- Job: push the cam of a pneumatic tool lock down to lock, and lift it 14 mm to release, 300 times a day.
- Heights are from the robot half's mating face, with the piston lowest. Cylinder: 80 mm bore from 22.5 up to a roof at 47, 81 mm below it. 5 mm ports: release at 16, lock at 44.
- Web below: 20 mm bore from 8 to 14, its top edge chamfered 0.5 mm, seal groove from 9.65 to 12.35. Without a tool the piston rests on it.
- Cam: its top seats at -6.5, with a 12 mm spigot 3 mm long and a 6.6 mm screw hole. Its own guide takes side load.
- Locking spring: 32 mm across, 35 mm long, top at 55.
- Inductive sensors, 5 mm faces 40.3 mm from the axis, range 1 mm on steel. At 18.25: a signal only around 2 mm of stroke. At 43.8: only near the top.
- Thrust at 5.5 bar: 0.55 x π/4 x 80² = 2,765 N.
- Keep it light; 800 a year.

Two sensors must read this piston as well as air drive it, so it is magnetic 420 stainless, which gives them their full range. Rod, rim and grooves are turned in one chucking, because the 79.6 mm rim has only 0.2 mm to the bore all round. The rod is then ground for its seal.

- **Rim:** a 2.5 mm land faces the lower sensor at 2 mm of stroke. The 75 mm neck above it stays 2.8 mm away, out of range.
- **Seal groove:** it travels between 22.5 and 40.5 mm, so the seal crosses neither port nor sensor. A 3 mm O-ring is squeezed 13%.
- **Stops:** a 1 mm hub below lets release air spread under the piston. A 2.5 mm ring on top keeps the lock port partly open.
- **Rod:** 19.9 mm; its end chamfer stays 0.65 mm short of the seal groove at full lift. A socket and M6 thread hold the cam.
- **Cup:** 68 mm wide and 11.5 mm deep, it saves 32 cm³ beyond the spring's pocket, or 0.25 kg.

The part in build123d (millimetres):

```python
"""Piston."""

from build123d import *

ROD_TAP = (6, 1, 5, 18.5, 21.5)
ROOT_R = 0.6
ROOT_CHAMFER = 0.7
BORE_D, ROOF_Z, STROKE = 80, 47, 14
LEAD_IN = (0.5, 1.5)
PISTON_D, PISTON_Z, PISTON_H, PISTON_EDGE = BORE_D - 0.4, 15, 15.5, 0.2  # only its seal touches the bore
TARGET_LAND, NECK_D, NECK_W = 2.5, 75, 3.8  # the lock sensor sees the land, and nothing over the neck
PISTON_GROOVE_D, PISTON_GROOVE_W, PISTON_SEAL_Z = 74.8, 4, 24.5
ROD_D = 19.9
HUB_D = 30
STOP_RING_D = 72
CUP_D = 68
CUP_Z = 21.5
SPRING_POCKET_D = 33
SPRING_Z = 20
WEB_TOP = 14
CAM_TOP = -6.5
SPIGOT_D = 12
SOCKET_DEPTH = 3.5
DOWN = (Align.CENTER, Align.CENTER, Align.MAX)


def from_above(points, z):
    return Locations(*[Pos(x, y, z) for x, y in points])


def from_below(points, z):
    return Locations(*[Pos(x, y, z) * Rot(X=180) for x, y in points])


def drill(d, depth):
    Cylinder(d / 2, depth, align=DOWN, mode=Mode.SUBTRACT)


def tap(size):
    d, _, core, thread_depth, drill_depth = size
    drill(core, drill_depth)
    drill(d, thread_depth)


def turned(*profile):
    """A solid of revolution about Z, from corners (diameter, z) or (diameter, z, fillet radius)."""
    with BuildPart() as solid:
        with BuildSketch(Plane.XZ) as section:
            Polygon(*[(d / 2, z) for d, z, *_ in profile], align=None)
            for d, z, radius in [corner for corner in profile if corner[2:]]:
                fillet(section.vertices().sort_by_distance((d / 2, z))[0], radius)
        revolve(axis=Axis.Z)
    return solid.part


ROD_PROFILE = [(ROD_D - 2 * LEAD_IN[0], CAM_TOP), (ROD_D, CAM_TOP + LEAD_IN[1]), (ROD_D, WEB_TOP, ROOT_R)]

crown, top, neck = PISTON_Z + PISTON_H, ROOF_Z - STROKE, PISTON_Z + TARGET_LAND
low, high = PISTON_SEAL_Z - PISTON_GROOVE_W / 2, PISTON_SEAL_Z + PISTON_GROOVE_W / 2
with BuildPart() as piston:
    add(turned((0, CAM_TOP), *ROD_PROFILE, (HUB_D, WEB_TOP), (HUB_D, PISTON_Z),
               (PISTON_D - 2 * PISTON_EDGE, PISTON_Z), (PISTON_D, PISTON_Z + PISTON_EDGE),
               (PISTON_D, neck), (NECK_D, neck), (NECK_D, neck + NECK_W), (PISTON_D, neck + NECK_W),
               (PISTON_D, low), (PISTON_GROOVE_D, low), (PISTON_GROOVE_D, high), (PISTON_D, high),
               (PISTON_D, crown - PISTON_EDGE), (PISTON_D - 2 * PISTON_EDGE, crown), (STOP_RING_D, crown),
               (STOP_RING_D, top), (0, top)))
    with from_above([(0, 0)], top):
        drill(CUP_D, top - CUP_Z)
        drill(SPRING_POCKET_D, top - SPRING_Z)
    with from_below([(0, 0)], CAM_TOP):
        CounterSinkHole(SPIGOT_D / 2, SPIGOT_D / 2 + ROOT_CHAMFER, SOCKET_DEPTH, 90)
        tap(ROD_TAP)

result = piston.part
```
